Please design the floor panel for a toy tank hull, 20,000 a year. Measure x forward from the hull's middle and y from its centre line.

It lies between two sides 70 mm apart, which offer 10.2 x 3.2 mm slots at x -66 and 56 and holes for 2.3 x 7 screws at x -76 and 47. A rear plate stands on it from x -88.5 to -85.5; a sloping front plate limits it at x 62.

Two motor brackets stand on it, each with a foot 8 mm long, 3 mm thick and 3 mm deep, at x -53, y ±10.9. A receiver board is held by M2 screws from below at x -6.5 and 37.5 on the centre line.

The motor lies above x -47 to -20 and gets warm, so air must reach it, but a child's finger must not. Allow for a 10 N poke from below.

I cut this panel by laser from 3 mm plywood, 150 mm long and 70 mm wide. Two tabs and two screw notches on each long edge fix it to the sides. The bracket feet drop into 8.2 x 3.2 mm slots and end flush underneath. Two 2.2 mm holes hold the receiver's screws upright as studs while the board goes on.

Cooling comes from seven slots of 32 x 4 mm at 7 mm pitch, under the motor and centred at x -30. A finger doesn't pass through 4 mm. The bars between them are 3 mm wide, so I run the slots along the face grain; across it, the bars would break easily. A 10 N poke on one bar, held at both ends, gives 10 x 32 / 8 = 40 N mm, or 9 MPa in a 3 x 3 mm section. The vents stop 2.9 mm short of the slots for the bracket feet.

CAD program (build123d, mm):

```python
"""Floor."""

from build123d import *

PLY = 3
SLOT_PLAY = 0.2
TAB, SHORT_TAB = 10, 8
TAB_LEAD = 0.8  # chamfer that leads a tab into its slot
M2_HOLE = 2.2
NOTCH_W, NOTCH_L = 1.3, 4.5
END_X = 74
HULL_W = 70
FLOOR_X = (-88.5, 61.5)
FLOOR_TABS = (-66, 56)
FLOOR_SCREWS = (-76, 47)
VENT_X, VENTS, VENT_PITCH, VENT = -30, 7, 7, (32, 4)  # under the motor, along the face grain, too narrow for a finger
CASE_H = 9.4
CHEEK_X = (14, 28)
RX_X = 15.5
RX_PITCH = 44
RX_HOLES = [(-RX_PITCH / 2, 0), (RX_PITCH / 2, 0)]
CUT = Mode.SUBTRACT


def pair(x, y):
    """A place and its mirror image across the x axis."""
    return [(x, y), (x, -y)]


def slot(length):
    """Cuts the slot for a tab out of the current sketch."""
    Rectangle(length + SLOT_PLAY, PLY + SLOT_PLAY, mode=CUT)


def tongue(length, reach):
    """Two tabs back to back, `reach` from tip to tip, with their corners eased."""
    with BuildSketch() as outline:
        Rectangle(length, reach)
        chamfer(outline.vertices(), TAB_LEAD)
    return outline.sketch


def tabbed(span, width, tabs, notches=(), tab=TAB):
    """A panel that stands between two walls, with tabs and screw notches in both edges."""
    with BuildSketch() as outline:
        with Locations((sum(span) / 2, 0)):
            Rectangle(span[1] - span[0], width)
        with Locations([(x, 0) for x in tabs]):
            add(tongue(tab, width + 2 * PLY))
        for x in notches:
            with Locations(pair(x, width / 2)):
                Rectangle(NOTCH_W, 2 * NOTCH_L, mode=CUT)
    return outline.sketch


with BuildPart() as floor:
    with BuildSketch():
        add(tabbed(FLOOR_X, HULL_W, FLOOR_TABS, FLOOR_SCREWS))
        with Locations(pair(sum(CHEEK_X) / 2 - END_X, CASE_H + PLY / 2)):
            slot(SHORT_TAB)
        with Locations((RX_X, 0)), Locations(RX_HOLES):
            Circle(M2_HOLE / 2, mode=CUT)
        with Locations((VENT_X, 0)), GridLocations(0, VENT_PITCH, 1, VENTS):
            SlotOverall(*VENT, mode=CUT)
    extrude(amount=PLY)

result = floor.part
```
